- Hinge pin for the folding arm of a toy quadcopter. The arm turns through 90° by hand, a few times a day.
- Two plastic cheeks hold the pin. Each is 1.2 mm thick; their outer faces are 12.64 mm apart and their holes are 1.98 mm.
- Between them sits the arm's root, 9.7 mm wide, with two walls 2.3 mm thick and an eye of 2.06 mm. It must turn freely.
- Load across the pin: 6.4 N at full thrust, and about 30 N if somebody forces the locked arm.
- It goes in from one side, must not creep out and must not stand proud where fingers grip.
- Damp grass and wet hands.
- 400,000 a year.

A straight pin, 2 mm across and 12.6 mm long, does the job. It presses by 0.02 mm into the cheeks, with a knurl in one of them, and leaves 0.06 mm in the arm's eye, so the arm turns and the pin stays. A press of 0.02 mm alone slackens as the plastic creeps, and a smooth pin could work its way out. So the last 1.1 mm of the trailing end has a straight knurl, 2.08 mm across the crests. There it bites 0.05 mm into the cheek all round and stays out of the arm's eye. The length ends just inside the cheeks' outer faces.

The forced load decides whether 2 mm is enough. Each side carries 15 N over about 2 mm between the middles of cheek and wall: 15 x 2/(π x 2³/32) = 38 MPa. Stainless 304 yields at about 200 MPa and doesn't rust in wet grass.

At 400,000 a year the pin is headed from wire and its knurl is rolled, which wastes almost nothing. The leading end has a longer point, 0.2 x 0.3 mm, to find the second cheek; the other is only broken by 0.15 mm.

The part in build123d (millimetres):

```python
"""Fold pin."""

import functools
from build123d import *

FOLD_PIN_D = 2
FOLD_PIN_L = 12.6
KNURL_D = 2.08  # across the crests
KNURL_L = 1.1  # at the trailing end, within the first cheek
KNURL_GROOVES = 24


def outline(points, plane=Plane.XY):
    """A face through (a, b) corners; a corner (a, b, c, d) is reached by an arc through (a, b) that ends at (c, d)."""
    edges, here = [], points[-1][-2:]
    for p in points:
        edges.append(Edge.make_line(here, p) if len(p) == 2 else Edge.make_three_point_arc(here, p[:2], p[2:]))
        here = p[-2:]
    return plane * Face(Wire(edges))


def pin_profile(d, length):
    r, end, crest = d / 2, length / 2, KNURL_D / 2
    knurl = end - KNURL_L
    return [(0, -end), (r - 0.2, -end), (r, -end + 0.3), (r, knurl + 0.05), (crest, knurl + 0.15), (crest, end - 0.15), (crest - 0.15, end), (0, end)]


@functools.cache
def make_fold_pin():
    with BuildPart() as pin:
        revolve(outline(pin_profile(FOLD_PIN_D, FOLD_PIN_L), Plane.XZ), Axis.Z)
        with Locations((0, 0, FOLD_PIN_L / 2)), PolarLocations(KNURL_D / 2, KNURL_GROOVES, 180 / KNURL_GROOVES):
            Box(0.14, 0.14, 2 * KNURL_L, rotation=(0, 0, 45), mode=Mode.SUBTRACT)  # the knurl's grooves, 0.1 deep
    return pin.part


result = make_fold_pin()
```
